- Function: drive the wheel of a robot arm's wrist joint, and hold the joint against its load when the motor stops.
- Wheel: 34 teeth, normal module 1.5, 20° pressure angle, right-hand, hardened steel; pitch radius 25.59 mm, centre distance 34.59 mm.
- Positions along the worm, from its middle, alike at both ends: thrust bearing 10 × 24 × 9 from 16 to 25 mm; needle bearing for a 10 mm shaft from 25 to 35 mm, running directly on the part.
- Motor: 6 mm hexagon shaft that enters one end and reaches to 27 mm from the middle; 7.5 N m, 9 at peak; with a spring brake.
- Joint torque: 79 N m, 95 at peak, in both directions, at 8.3°/s.
- Room: a channel 27 by 32 mm.
- Grease for life, in a closed housing.
- 60 a year.

The centre distance less the wheel's pitch radius leaves 9 mm, so the pitch diameter is 18 mm. One start of module 1.5 then has a lead angle of asin(1.5 / 18) = 4.8°. With a friction of 0.17 the friction angle is 9.6°, so the load doesn't drive the worm back. Under a friction of 0.08 it would, and polished flanks in grease can come near that when the arm shakes, so the motor's spring brake must hold the joint too.

At peak the thread pushes with 95 / 0.0256 = 3.7 kN. Each thrust washer bears on a collar of 19 mm round the 10 mm journal, which makes 18 MPa. The balls run on a circle of 17 mm, so on the plain 14 mm neck the washer would hang free under its track, which lies 1.5 mm further out. The collar reaches from 13.5 to 16 mm from the middle, and clears the wheel by over 1 mm. The thread is kept to 18 mm, to leave a neck of 4.5 mm at each end for its run-out; the wheel needs 2 × 1.5 × √35 = 17.7 mm.

The needles run on the journals and the wheel is hard, so the steel is 16MnCr5. It is turned, threaded and broached soft, then case-hardened, ground on the journals and polished on the flanks.

The thread is 21 mm over its tips. The motor's hexagon goes straight into one journal, which saves a coupling. The wall left at its corners is 1.5 mm, and 9 N m twists it with 60 MPa.

The model, in build123d:

```python
"""Wrist worm."""

import math
from dataclasses import dataclass
from build123d import *

PX = (1, 0, 0)
NY = (0, -1, 0)
PZ = (0, 0, 1)
NZ = (0, 0, -1)
HERE = Location()
CUT = Mode.SUBTRACT
LEAD_IN = 0.5
PITCH = {2.5: 0.45, 3: 0.5, 4: 0.7, 5: 0.8, 6: 1, 8: 1.25, 12: 1.75}  # ISO 261 coarse
CLEARANCE = {2.5: 2.9, 3: 3.4, 4: 4.5, 5: 5.5, 6: 6.6, 8: 9, 12: 13}  # ISO 273
CAP_HEAD = {2.5: 4.5, 3: 5.5, 4: 7, 5: 8.5, 6: 10, 8: 13}  # ISO 4762


@dataclass
class Screws:
    """Screws of one size. Their heads lie toward `way`, `sink` below the points."""
    size: str
    way: tuple
    points: list
    sink: float = 0

    def __post_init__(self):
        self.kind, thread = self.size.split(" M")
        self.d, self.length = map(float, thread.split("x"))
        self.seats = [Vector(p) - Vector(self.way) * self.sink for p in self.points]

    def clear(self):
        """Clearance holes, with their counterbores or countersinks."""
        drill(CLEARANCE[self.d], self.length, self.way, *self.seats)
        if self.sink:
            drill(CAP_HEAD[self.d] + 1, self.sink, self.way, *self.points)
        if self.kind == "ISO10642":
            with Locations(*[facing(p, -Vector(self.way)) for p in self.seats]):
                Cone(1.12 * self.d + 0.02, 0.5 * self.d, 0.62 * self.d + 0.02, align=ON_BASE, mode=CUT)

    def tap(self):
        """Tapped holes, four pitches deeper than the screws reach."""
        drill(self.d, self.length + 4 * PITCH[self.d], self.way, *self.seats)


ON_BASE = (Align.CENTER, Align.CENTER, Align.MIN)


def facing(point, way, x=None):
    """The place at a point whose z axis runs along `way`."""
    return Plane(origin=point, x_dir=x, z_dir=way).location


def polar(r, angle, centre=(0, 0)):
    return centre[0] + r * math.cos(math.radians(angle)), centre[1] + r * math.sin(math.radians(angle))


def circle_of(count, d, start=0, centre=(0, 0)):
    return [polar(d / 2, start + 360 * k / count, centre) for k in range(count)]


B6903 = (17, 30, 7)


@dataclass
class WormSet:
    """A worm stage about its wheel's centre: the worm lies at +y, the motor at +x"""
    module: float
    worm_d: float
    face: float  # of the wheel
    bore: float
    key: tuple  # DIN 6885: width, height, depth in the shaft
    journal: float
    thrust: tuple  # balls, outside diameter
    needle: tuple  # bearing number, outside diameter, length
    shoulder: float  # from the worm's middle
    block: tuple  # half height, half width, half width of the neck
    motor: tuple  # diameter, length, pilot, hexagon shaft, screw circle
    screw: tuple  # size, depth of the counterbore
    bearing: tuple  # of the joint
    bearing_z: float
    ring: tuple  # the encoder's: inside and outside diameter
    teeth: int = 34

    def __post_init__(self):
        self.helix = math.degrees(math.asin(self.module / self.worm_d))
        self.lead = math.pi * self.module / math.cos(math.radians(self.helix))
        self.pitch_r = self.lead * self.teeth / (2 * math.pi)
        self.centre = self.pitch_r + self.worm_d / 2
        self.rim_r, self.throat_r, self.hob_r = round(self.pitch_r + 1.33 * self.module, 1), self.worm_d / 2 - self.module, self.worm_d / 2 + self.module / 4
        self.throat_half, self.room_r, self.boss_r = 2.8 * self.module, self.rim_r + 0.7, self.bearing[1] / 2 + 3
        self.block_start, self.needle_start = self.shoulder + THRUST_W - 2, self.shoulder + THRUST_W
        self.block_end = self.needle_start + self.needle[2]
        self.motor_face = self.block_end + 8
        self.axis = facing((0, self.centre, 0), PX, NY)  # the worm's own frame
        self.reader = (0, 6 - self.room_r, self.face / 2 + 1)
        self.screws = Screws(self.screw[0], NZ, [(*p, self.block_start) for p in circle_of(4, self.motor[4], 45)], self.screw[1])

    def shift(self, z):
        """The profile shift in mm that the hob leaves, so far from the wheel's middle plane. Beyond the throat, the teeth run straight out and let grease in."""
        return self.hob_r - math.sqrt(self.hob_r ** 2 - min(abs(z), self.throat_half) ** 2)


THRUST_W = 9
COLLAR_D, COLLAR_W = 19, 2.5  # backs the thrust washer under its balls
SMALL = WormSet(1.5, 18, 12, 20, (6, 6, 3.5), 10, (10, 24), ("HK1010", 14, 10), 16, (13.5, 16, 12.5), (32, 105, 18, 6, 26), ("ISO4762 M3x20", 5.2), B6903, 10, (38, 47))


def rod(d, length, way, *points, mode=Mode.ADD):
    with Locations(*[facing(p, way) for p in points]):
        Cylinder(d / 2, length, align=ON_BASE, mode=mode)


def drill(d, depth, way, *points):
    """Holes into a face that looks along `way`."""
    rod(d, depth, -Vector(way), *points, mode=CUT)


def hexagon(flats, zs, at=HERE, mode=Mode.ADD):
    with BuildSketch(Plane(at * Pos(0, 0, zs[0]))) as section:
        RegularPolygon(flats / 2, 6, major_radius=False)
    extrude(section.sketch, zs[1] - zs[0], mode=mode)


def turned(*steps, at=HERE, mode=Mode.ADD):
    """A solid of revolution through (diameter, z) corners."""
    with BuildSketch(Plane(at * Plane.XZ.location)) as section:
        with BuildLine():
            Polyline(*[(d / 2, z) for d, z in steps], close=True)
        make_face()
    revolve(section.sketch, Axis(at), mode=mode)


def belt_line(circles):
    """The taut line round circles (x, y, r), anticlockwise; r is negative in a hollow, and left out at a sharp corner."""
    circles = [(*c, 0)[:3] for c in circles]
    runs, edges = [], []
    for (x0, y0, r0), (x1, y1, r1) in zip(circles, circles[1:] + circles[:1]):
        slope = math.atan2(y1 - y0, x1 - x0) + math.asin((r0 - r1) / math.hypot(x1 - x0, y1 - y0))
        out = Vector(math.sin(slope), -math.cos(slope))
        runs.append((Vector(x0, y0) + out * r0, Vector(x1, y1) + out * r1))
    for (start, end), (onward, _) in zip(runs, runs[1:] + runs[:1]):
        edges.append(Edge.make_line(start, end))
        if (onward - end).length > 1e-6:
            edges.append(Edge.make_tangent_arc(end, end - start, onward))
    return Wire(edges)


def wrap(*circles, mode=Mode.ADD):
    """Sketches the face inside a taut line round circles."""
    add(Face(belt_line(circles)), mode=mode)


def outline(*corners, mode=Mode.ADD):
    """Sketches a polygon, anticlockwise, through corners (x, y) or (x, y, fillet radius)."""
    circles = []
    for before, corner, after in zip(corners[-1:] + corners[:-1], corners, corners[1:] + corners[:1]):
        here, r = Vector(corner[:2]), (*corner, 0)[2]
        a, b = (Vector(before[:2]) - here).normalized(), (Vector(after[:2]) - here).normalized()
        centre = here + (a + b) * (r / abs(a.cross(b).Z)) if r else here
        circles.append((centre.X, centre.Y, math.copysign(r, b.cross(a).Z)))
    wrap(*circles, mode=mode)


def worm_blank(ws, grinding_stock=0):
    tip, neck, end, half = ws.worm_d + 2 * ws.module, ws.worm_d - 2.5 * ws.module - 0.25, ws.block_end - 0.5, ws.shoulder - 7  # room for the thread's run-out and the collar
    journal = ws.journal - 0.01 + 2 * grinding_stock
    steps = [(tip, half), (neck, half), (neck, ws.shoulder), (journal, ws.shoulder), (journal, end - LEAD_IN - grinding_stock), (ws.journal - 1, end), (0, end)]
    with BuildPart() as blank:
        turned(*[(d, -z) for d, z in steps[::-1]], *steps)
        drill(ws.motor[3], 1.5 * ws.motor[3] + 3, PZ, (0, 0, ws.block_end))
    return blank.part


def thread(d, start, end, male=False, pitch=None):
    return {"male": male, "d": d, "pitch": pitch or PITCH[d], "from": list(start), "to": list(end)}


ws = SMALL

root, past = ws.worm_d / 2 - 1.25 * ws.module, ws.worm_d / 2 + ws.module + 0.3
narrow, wide = [ws.lead / 4 + (r - ws.worm_d / 2) * math.tan(math.radians(20)) for r in (root, past)]
with BuildPart() as groove:
    with BuildLine():
        Helix(ws.lead, ws.lead, ws.worm_d / 2)
    with BuildSketch(Plane.XZ):
        outline((root, -narrow), (past, -wide), (past, wide), (root, narrow))
    sweep(is_frenet=True)
blank = worm_blank(ws)
with BuildPart() as part:
    add(blank, rotation=(0, 0, 90))
    for k in range(-4, 4):
        with Locations((0, 0, k * ws.lead)):
            add(groove.part, mode=CUT)
    rod(COLLAR_D, COLLAR_W, NZ, (0, 0, ws.shoulder))  # the collars follow the grooves, which would notch them
    rod(COLLAR_D, COLLAR_W, PZ, (0, 0, -ws.shoulder))
    hexagon(ws.motor[3], (ws.block_end - 1.5 * ws.motor[3], ws.block_end), mode=CUT)

result = part.part
```
